- This is the soft lining between a right thigh and the belt that ties it to an exoskeleton's leg.
- The belt is 38 mm wide and is sewn along the lining's outer face. It takes all the pull; the lining spreads the pressure.
- Binding tape, 8 mm wide and 1 mm thick, is sewn on the lining's outer face along its upper and lower edges.
- The belt's loop round the thigh, middle of three sizes: seen from above, an oval about 161 mm across and 156 mm front to back.
- A flat metal holder on the outer side of the thigh has two upright slots, 88 mm high and 15 mm wide, 38 mm before and behind its middle. Belt and lining pass through both, and between them lie on the holder's outer face, away from the thigh.
- The buckle sits at the front. The wearer opens it there, and the belt lets out 70 mm.
- Toward the crotch the belt falls at 20°, and there is less height for the lining there.
- Skin without feeling: no hard edges or gaps under the buckle.
- 100 a year, washed often.

Skin without feeling needs a broad, even surface, so the lining is much wider than the 38 mm belt. I make it of padded fabric 4 mm thick. It is cut flat and overlocked with soft yarn, which keeps the edges from fraying in the wash; a hot cut would seal them too, but leaves a hard rim on the skin. Then it is set to its curves over a plain form, the only tool that it needs.

On the outer side it is 84 mm high, which still passes the holder's 88 mm slots. Toward the inside of the thigh it narrows smoothly to 63 mm, and it follows the belt's 20° fall, so that it stays clear of the crotch.

The two ends overlap by about 58 mm under the buckle. One lies against the buckle, and the other is stepped inward by 5.2 mm and slides beneath it. The leg therefore doesn't touch the buckle, and the belt can be let out by 58 mm before a gap opens. A thigh that needs the rest of its 70 mm takes the next size. Short flats on both sides of the buckle keep the curve from lifting it.

CAD program (build123d, mm):

```python
"""Right upper cuff: x points outward from the thigh, y backward and z down the leg. The origin lies 18 mm outside the middle of the holder's outer face."""

from collections import namedtuple
from math import atan2, cos, pi, radians, sin, tan
from build123d import *

LEFT, RIGHT = 1, -1
WEB_T = 1.5
HOLDER_X = -18
PAD_T = 4
BINDING_T = 1
CUFF_X = HOLDER_X + PAD_T + WEB_T / 2
CUFF_R, BUCKLE_FLAT, PLUG_FLAT = 40, 30, 40  # the cuff's curve beside its buckle, and its flats under socket and plug
THIGH_TAIL = (68, 25)
UPPER_SLANT = 20
UPPER_BUCKLE = ((-90, -64), 2)
Stretch = namedtuple("Stretch", "start heading length curve")


def stretches(line):
    """The straights and arcs of a line."""
    points = [Vector(p[0], p[1]) for p in line]
    headings = [atan2((b - a).Y, (b - a).X) for a, b in zip(points, points[1:])]
    found, here = [], points[0]
    for k in range(1, len(line) - 1):
        turn, r = (headings[k] - headings[k - 1] + pi) % (2 * pi) - pi, line[k][2]
        straight = Stretch(here, headings[k - 1], (points[k] - here).length - r * tan(abs(turn) / 2), 0)
        arc = Stretch(spot(straight, 1), headings[k - 1], r * abs(turn), turn / abs(turn) / r)
        found += [straight, arc]
        here = spot(arc, 1)
    return found + [Stretch(here, headings[-1], (points[-1] - here).length, 0)]


def spot(stretch, share, offset=0):
    start, heading, length, curve = stretch
    now = heading + curve * length * share
    run = Vector(sin(now) - sin(heading), cos(heading) - cos(now)) / curve if curve else Vector(cos(now), sin(now)) * length * share
    return start + run + Vector(sin(now), -cos(now)) * offset


def blend(v, v0, v1):
    """Runs smoothly from 0 at v0 to 1 at v1."""
    t = min(max((v - v0) / (v1 - v0), 0), 1)
    return t * t * (3 - 2 * t)


def cuff_line(buckle, between, first_r=CUFF_R):
    """Round the leg and back, open under the buckle, with a flat and a curve on both sides of it."""
    (x, y), turn = buckle
    ends = []
    for way, aim, flat, r in ((1, between[0], BUCKLE_FLAT, first_r), (-1, between[-1], PLUG_FLAT, CUFF_R)):
        heading, reach = Vector(cos(radians(turn)), -sin(radians(turn))) * way, flat
        for _ in range(60):
            corner = Vector(x, y) + heading * reach
            reach = flat + r * tan(radians(heading.get_angle(Vector(aim[0], aim[1]) - corner)) / 2)
        ends.append([(x + heading.X, y + heading.Y), (corner.X, corner.Y, r)])
    return ends[0] + between + ends[1][::-1]


def lapped(line, thickness):
    """A cuff's pad: one end lies under the buckle, the other slides beneath it."""
    (x, y, r), along = line[-2], (Vector(line[0]) - Vector(line[-1])).normalized()
    inward, arriving = Vector(-along.Y, along.X), (Vector(x, y) - Vector(line[-3][:2])).normalized()
    under = thickness + BINDING_T + 0.2
    first, corner, last = Vector(line[0]) - along * BUCKLE_FLAT, Vector(x, y) + arriving * under / arriving.dot(inward), Vector(line[-1]) + along * BUCKLE_FLAT + inward * under
    return [(first.X, first.Y), *line[1:-2], (corner.X, corner.Y, r - under), (last.X, last.Y)]


BEHIND_HOLDER = [(CUFF_X, -33, 9), (CUFF_X, 33, 9)]
UPPER_CUFF = cuff_line(UPPER_BUCKLE, BEHIND_HOLDER + [(-66, 92, 70), (-186, 92, 75)])
UPPER_PAD_LINE = lapped(UPPER_CUFF, PAD_T)
PAD = (-WEB_T / 2 - PAD_T, -WEB_T / 2)
Cuff = namedtuple("Cuff", "line buckle tail slant")
UPPER = {side: Cuff(UPPER_CUFF, UPPER_BUCKLE, THIGH_TAIL, side * UPPER_SLANT) for side in (LEFT, RIGHT)}  # the right one is the left one turned over


def cuff_height(cuff, x):
    """A slanted cuff falls toward the crotch."""
    return tan(radians(cuff.slant)) * (x + 30) * blend(x, -25, -70)


def upper_edges(side):
    """The upper cuff narrows toward the crotch."""
    def edges(x, y):
        middle, half = cuff_height(UPPER[side], x), 42 - 11 * blend(x, -70, -185)
        return middle - half, middle + half
    return edges


line = UPPER_PAD_LINE
offsets = PAD
edges = upper_edges(RIGHT)

with BuildPart() as pad:
    for stretch in stretches(line):
        count = max(4 if stretch.curve else 1, round(stretch.length / 8))
        sections = []
        for k in range(count + 1):
            middle = spot(stretch, k / count)
            (a, b), (low, high) = (spot(stretch, k / count, o) for o in offsets), edges(middle.X, middle.Y)
            sections.append(Face(Wire.make_polygon([(a.X, a.Y, low), (b.X, b.Y, low), (b.X, b.Y, high), (a.X, a.Y, high)])))
        loft(sections, clean=False)

result = pad.part
```
